The butt of this folding knife carries a swing-out brush, and a metal cover there has to back up the brush's pivot and close a slot in the steel liner beneath. Taking the brush's pivot as datum, x along the handle toward the butt and y toward the spine, the slot is a half circle of 10 mm radius. A loose-ended 2 mm dowel runs in it and must not escape. The cover is soldered to the liner, whose pegs, 2.5 mm wide and 0.8 mm high, stand at (-8.5, 18.2) and (-18, 3.9). The pivot is a 2.5 mm stainless 304 pin, peened flush and meant to be invisible; a forced brush loads it with up to 175 N. A wooden scale, 4.2 mm thick at its crown, ends against the cover on an arc of 17.2 mm radius about (-31.3, 19.3). Rain and soil reach everything. Yearly need: 20,000, plus as many mirrored.

The pivot has to disappear, so the cover is of the same stainless 304. Its outline wraps round the end of the scale and its top is crowned, which would mean slow milling. Metal injection moulding gives the shape directly at this number, and drilling and polishing finish it.

I leave the back flat and unbroken over the liner's slot. It then keeps the dowel captive without a groove, and it is a sound face for solder and for standing in the furnace. The only pits are two for the pegs, 2.6 mm wide and 0.9 mm deep.

The crown's ridge passes over the pivot, where the metal is 4.2 mm thick. That leaves room for a 2.5 mm hole with a 30 degree taper, 1.5 mm deep and 3.3 mm wide at the top, for the peened end to fill. The outer edge has a 2 mm round for the palm. The front end is concave and matches the scale's arc.

CAD program (FreeCAD, mm):

```python
"""Near rear bolster, the cover over the brush's pivot.

Origin on the blade's pivot, at the other end of the handle; the brush's pivot is at (96.5, -27.2).
x runs toward the butt, y toward the spine, and the back lies on z = 0.
"""

import math
import FreeCAD as App
import Part
from FreeCAD import Vector

HANDLE = [(-10.5, 10.5, 9), (16.5, 11.5, 190), (64.5, 5.5, 130), (94, -4.5, 34), (110, -19.5, 15.5),
          (99, -44.5, 14.5), (79.5, -34, 25), (67.5, -17, 48), (34, -2.5, 72), (-5, -10, 9)]
REAR_SEAM, REAR_SEAM_R = (65.2, -7.9), 17.2
COVER_T = 4.2
PEGS, PEG_D, PEG_H, PEG_PLAY = [(88, -9), (78.5, -23.3)], 2.5, 0.8, 0.1
RIDGE, RIDGE_R = (22, -103.5), 106  # the top of the crown runs along this circle, through both pivots
CROWN_R, EDGE_R = 45, 2
BRUSH_PIVOT = (96.5, -27.2)
PIVOT_HEAD_D, PIVOT_TAPER = 3.3, 30  # the tapered seat that a pivot's end is peened into
PIN_D = 2.5


def outline(corners):
    """A face from corners (x, y, radius)."""
    points = [Vector(x, y, 0) for x, y, _ in corners]
    arcs = []
    for i, (_, _, radius) in enumerate(corners):
        corner = points[i]
        back = (points[i - 1] - corner).normalize()
        ahead = (points[(i + 1) % len(points)] - corner).normalize()
        half = back.getAngle(ahead) / 2
        length = radius / math.tan(half)
        middle = (back + ahead).normalize() * (radius / math.sin(half) - radius)
        arcs.append((corner + back * length, corner + middle, corner + ahead * length))
    edges = []
    for i, arc in enumerate(arcs):
        edges.append(Part.LineSegment(arcs[i - 1][2], arc[0]).toShape())
        edges.append(Part.Arc(*arc).toShape())
    return Part.Face(Part.Wire(edges))


def crown_z(point):
    """Thickness of a scale or bolster at a point."""
    return COVER_T - CROWN_R + math.sqrt(CROWN_R**2 - (math.dist(point, RIDGE) - RIDGE_R) ** 2)


def head_cone(point, d, head_d, angle):
    """The seat of a head in the sloping crown, carried on above it."""
    slope = math.tan(math.radians(angle / 2))
    depth = (head_d - d) / 2 / slope
    return Part.makeCone(
        d / 2, head_d / 2 + slope / 2, depth + 0.5, Vector(*point, crown_z(point) - depth)
    )


def cover():
    """One side of the handle, crowned and rounded as a whole, so that wood and steel run flush."""
    handle = outline(HANDLE).extrude(Vector(0, 0, 2 * COVER_T))
    crown = Part.makeTorus(RIDGE_R, CROWN_R, Vector(*RIDGE, COVER_T - CROWN_R))
    body = crown.common(handle).Solids[0]
    edges = [e for f in body.Faces if isinstance(f.Surface, Part.Toroid) for e in f.Edges]
    return body.makeFillet(EDGE_R, edges)


seam = Part.makeCylinder(REAR_SEAM_R, 2 * COVER_T, Vector(*REAR_SEAM, 0))
pegs = [Part.makeCylinder((PEG_D + PEG_PLAY) / 2, PEG_H + PEG_PLAY, Vector(*p, 0)) for p in PEGS]
bore = Part.makeCylinder(PIN_D / 2, 2 * COVER_T, Vector(*BRUSH_PIVOT, 0))

# the seam parts the handle in two, and the bolster is the rear piece
bolster = max(cover().cut(seam).Solids, key=lambda s: s.CenterOfMass.x)

result = (
    bolster.cut(pegs)
    .cut(bore)
    .cut(head_cone(BRUSH_PIVOT, PIN_D, PIVOT_HEAD_D, PIVOT_TAPER))
    .removeSplitter()
)
Part.show(result)
```
